Under a hotplate, this rotor part carries two samarium-cobalt magnets, each 22 x 14 x 3 mm with 0.5 mm chamfers and 7.7 g, whose opposed poles drag a stir bar round at up to 1,600 rpm. It sits on the 14 mm face of a hub, the datum, from which an 8 mm soft steel spigot rises 3.4 mm, ready to be upset and rolled over. A fixed plate lies 6 mm above the datum, and a heat shield 1 mm below it, with a 52 x 29 mm opening through which the part must pass at assembly. Fixed ceramic bushes stand 34 mm from the axis. Magnets and adhesive are limited to 300 °C. Production is 10,000 a year.

Steel behind the magnets closes their circuit from pole to pole, and they also hold themselves to it. DC01 sheet, 1.5 mm thick, is stamped and bent in one tool.

At 1,600 rpm each magnet, centred 15.3 mm out, pulls with 0.0077 × 168² × 0.0153 = 3.3 N. A turned-up lip at each end takes this, so the adhesive does not have to. Two side lips complete each seat, with 0.2 mm of play at each lip. The lips are separate, with open corners, so each bends freely. The magnets' chamfers do not quite clear the 0.8 mm inside bend: 0.5 mm of chamfer and 0.2 mm of play make 0.7 mm, so a magnet's lower edge rides up the bend by under 0.01 mm, and by about 0.04 mm when the magnet is thrown outward. The adhesive under the magnet fills this gap, and the lip still holds it.

Lips and magnets both end 4.5 mm above the datum, 1.5 mm under the fixed plate. The outline of 48 x 25.4 mm passes the shield's opening with about 2 mm a side.

The centre hole is a hexagon 8.1 mm across flats. The 8 mm spigot drops in and, once upset, cannot turn.

The model, in CadQuery:

```python
"""Magnet carrier. Each magnet lies in a seat of three lips"""

import math

import cadquery as cq

KEY_AF, KEY_R = 8.1, 0.6  # the hexagon that a staked spigot fills
CARRIER_T = 1.5
LIP_H = 4.5
LIP_R = 0.8
CARRIER_W, CARRIER_L, SIDE_LIP_W, SIDE_LIP_Y = 19, 48, 10, 14
MAGNET = (22, 14, 3)
MAGNET_PLAY = 0.2
CARRIER_SPAN = MAGNET[0] + 2 * (MAGNET_PLAY + CARRIER_T)


def hexagon(across, radius, height):
    corner_r = across / 2 / math.cos(math.radians(30))
    corners = [
        (corner_r * math.cos(math.radians(a)), corner_r * math.sin(math.radians(a)))
        for a in range(0, 360, 60)
    ]
    return (
        cq.Workplane("XY")
        .polyline(corners)
        .close()
        .extrude(height)
        .edges("|Z")
        .fillet(radius)
    )


def channel(span, width):
    """A strip along y with both ends turned up."""
    inside = (
        cq.Workplane("XY", origin=(0, 0, CARRIER_T))
        .box(width, span - 2 * CARRIER_T, LIP_H, centered=(True, True, False))
        .edges("|X and <Z")
        .fillet(LIP_R)
    )
    return (
        cq.Workplane("XY")
        .box(width, span, LIP_H, centered=(True, True, False))
        .edges("|X and <Z")
        .fillet(LIP_R + CARRIER_T)
        .cut(inside)
    )


side = channel(CARRIER_SPAN, SIDE_LIP_W).rotate((0, 0, 0), (0, 0, 1), 90)

carrier = (
    channel(CARRIER_L, CARRIER_W)
    .union(side.translate((0, -SIDE_LIP_Y, 0)))
    .union(side.translate((0, SIDE_LIP_Y, 0)))
)
# the inner corners between the strips
carrier = carrier.edges("|Z").edges("<Z").fillet(LIP_R)
carrier = carrier.cut(hexagon(KEY_AF, KEY_R, CARRIER_T))

result = carrier
```
